Please design the gear that drives the output wheel of a 2 g servo. It runs freely on a fixed, hardened pin of 0.7 mm. Heights start at its lower face.

It rests on another gear whose top is at -0.03 mm. A fixed boss, 2.0 mm across, limits it at 3.86 mm. Both mating gears share an axis 4.125 mm away. The driver there has 11 teeth of module 0.15 at 25 degrees, shifted out 0.25 module, up to 1.59 mm; reduce by 4. Under that driver, a wheel of 3.47 mm radius turns with its top at -0.2 mm. The output wheel has 24 teeth of module 0.25 at 25 degrees, shifted in 0.3 module, from 1.6 to 3.8 mm; reduce by 24:9.

The output mesh carries 6.5 N at stall and about 8 N on 6 V, in both directions. The case wall is 3.6 mm from the pin. Yearly need: 300,000.

The output mesh sets the strength, so the nine-tooth pinion covers the output wheel's full 2.2 mm width. Its profile is shifted out by 0.3 module to thicken the teeth, and the roots are fully rounded. It leaves 0.56 mm of plastic between roots and bore.

The 44-tooth wheel is 6.86 mm across and 1.4 mm thick. It ends 0.2 mm below the output wheel, which overlaps it. Overall height is 3.83 mm, which leaves 0.03 mm at each thrust face.

I injection mould it in acetal, which slides on a steel pin with little grease; the bore is 0.72 mm. The gates are under the wheel, where another wheel passes only 0.2 mm away. A gate stub could scrape it, so each of the three gates sits in a pocket 0.3 mm deep, 1.9 mm from the axis.

CAD program (build123d, mm):

```python
"""Third gear."""

import math
from build123d import *

UPPER_SEAM = 10.9
STAGES = [(8, 45, 0.15, 20, 0.75, 0.75, 1.25),
          (10, 45, 0.15, 20, 0.5, 0.95, 1.1),
          (11, 44, 0.15, 25, 0.25, 1.0, 1.1),
          (9, 24, 0.25, 25, 0.3, 0.95, 1.0)]
TIP_CLEARANCE = 0.03
FLANK_SPARE = 0.06  # along the line of action, beyond the first contact
BACKLASH = 0.015  # taken off the wheels' teeth; play adds to it, and so does the nylon case, which spreads the shafts as it swells
CENTRES = [(pinion + wheel) * module / 2 for pinion, wheel, module, *_ in STAGES]
MESH_SIDES = (0, 0, 180, 0)  # the way from each pinion to its wheel
RUN = 0.02  # of the gears' bores and the output's bearing, which ground core pins hold to 0.01
GAP = 0.1
LEAD_IN = 0.1
END_PLAY = 0.03  # at each thrust face
PIN_D = 0.7
FACES, WHEEL_GAP = (0.7, 0.7, 1.4, 2.2), 0.2
FIRST_Z, SECOND_Z, THIRD_Z, OUTPUT_Z = (UPPER_SEAM + GAP + sum(FACES[:k]) + k * WHEEL_GAP for k in range(4))
OUTPUT_FACE = FACES[3]
THIRD_TOP = OUTPUT_Z + OUTPUT_FACE + END_PLAY
GATES, GATE_R, GATE_POCKET_D, GATE_POCKET_FLOOR_D, GATE_POCKET_DEPTH = 3, 1.9, 1.2, 0.9, 0.3  # the wheels' pin gates
RELIEF_D = 0.9
RELIEF_DEPTH = 0.25
UP = (Align.CENTER, Align.CENTER, Align.MIN)
DOWN = (Align.CENTER, Align.CENTER, Align.MAX)


def polar(radius, degrees):
    return radius * math.cos(math.radians(degrees)), radius * math.sin(math.radians(degrees))


def level(z):
    return Plane.XY.offset(z)


def rim_at(shape, z):
    """The edges that lie flat at height z."""
    return ShapeList(e for e in shape.edges() if abs(e.bounding_box().min.Z - z) < 1e-4 and abs(e.bounding_box().max.Z - z) < 1e-4)


def circle_at(shape, z, x, d):
    """The round edge of diameter d about x, at height z."""
    return ShapeList(e for e in rim_at(shape, z).filter_by(GeomType.CIRCLE) if abs(e.radius - d / 2) < 0.03 and abs(e.arc_center.X - x) < 0.01)


def teeth(stage, pinion):
    """Involute outline, with fully rounded roots, of a stage's pinion (a tooth toward its wheel) or wheel (a gap toward its pinion)."""
    pinion_teeth, wheel_teeth, module, pressure_angle, shift, *addenda = STAGES[stage]
    count, shift, backlash = (pinion_teeth, shift, 0) if pinion else (wheel_teeth, -shift, BACKLASH)
    addendum, mate_addendum = addenda if pinion else addenda[::-1]
    pressure = math.radians(pressure_angle)
    pitch_r = module * count / 2
    base_r, tip_r = pitch_r * math.cos(pressure), pitch_r + module * (shift + addendum)
    root_r = pitch_r + module * (shift - mate_addendum) - TIP_CLEARANCE
    mate_r = CENTRES[stage] - pitch_r
    mate_reach = math.sqrt((mate_r + module * (mate_addendum - shift)) ** 2 - (mate_r * math.cos(pressure)) ** 2)
    foot_r = math.hypot(base_r, max(CENTRES[stage] * math.sin(pressure) - mate_reach - FLANK_SPARE, 0))
    thickness = module * (math.pi / 2 + 2 * shift * math.tan(pressure)) - backlash

    def half_angle(r):
        roll = math.acos(min(base_r / r, 1))
        return math.degrees(thickness / (2 * pitch_r) + math.tan(pressure) - pressure - math.tan(roll) + roll)

    step, edges = 360 / count, []
    radii = [foot_r + (tip_r - foot_r) * (k / 5) ** 1.5 for k in range(6)]

    def flank(middle, side):
        return Edge.make_spline([Vector(polar(r, middle + side * half_angle(r))) for r in radii])

    for k in range(count):
        middle = MESH_SIDES[stage] + (step * k if pinion else 180 + step * (k + 0.5))
        front, back, following = flank(middle, -1), flank(middle, 1), flank(middle + step, -1)
        land = Edge.make_three_point_arc(front @ 1, polar(tip_r, middle), back @ 1)
        root = Edge.make_spline([back @ 0, Vector(polar(root_r, middle + step / 2)), following @ 0], tangents=[-(back % 0), following % 0])
        edges += [front, land, back, root]
    with BuildSketch() as outline:
        with BuildLine():
            add(edges)
        make_face()
    return outline.sketch


stage = 2
height = THIRD_TOP - THIRD_Z
shaft_d = PIN_D
pin_gated = True

with BuildPart() as gear:
    extrude(teeth(stage, pinion=False), FACES[stage], dir=(0, 0, 1))
    extrude(level(FACES[stage]) * teeth(stage + 1, pinion=True), height - FACES[stage], dir=(0, 0, 1))
    Cylinder((shaft_d + RUN) / 2, height, align=UP, mode=Mode.SUBTRACT)
    chamfer(circle_at(gear.part, 0, 0, shaft_d + RUN), LEAD_IN / 2)
    if pin_gated:
        # Pockets that keep the gates' stubs off what runs below
        with PolarLocations(GATE_R, GATES):
            Cone(GATE_POCKET_D / 2, GATE_POCKET_FLOOR_D / 2, GATE_POCKET_DEPTH, align=UP, mode=Mode.SUBTRACT)
    else:
        # Relief that keeps the diaphragm gate's cut edge off the shaft and the thrust face
        with Locations((0, 0, height)):
            Cylinder(RELIEF_D / 2, RELIEF_DEPTH, align=DOWN, mode=Mode.SUBTRACT)

result = gear.part
```
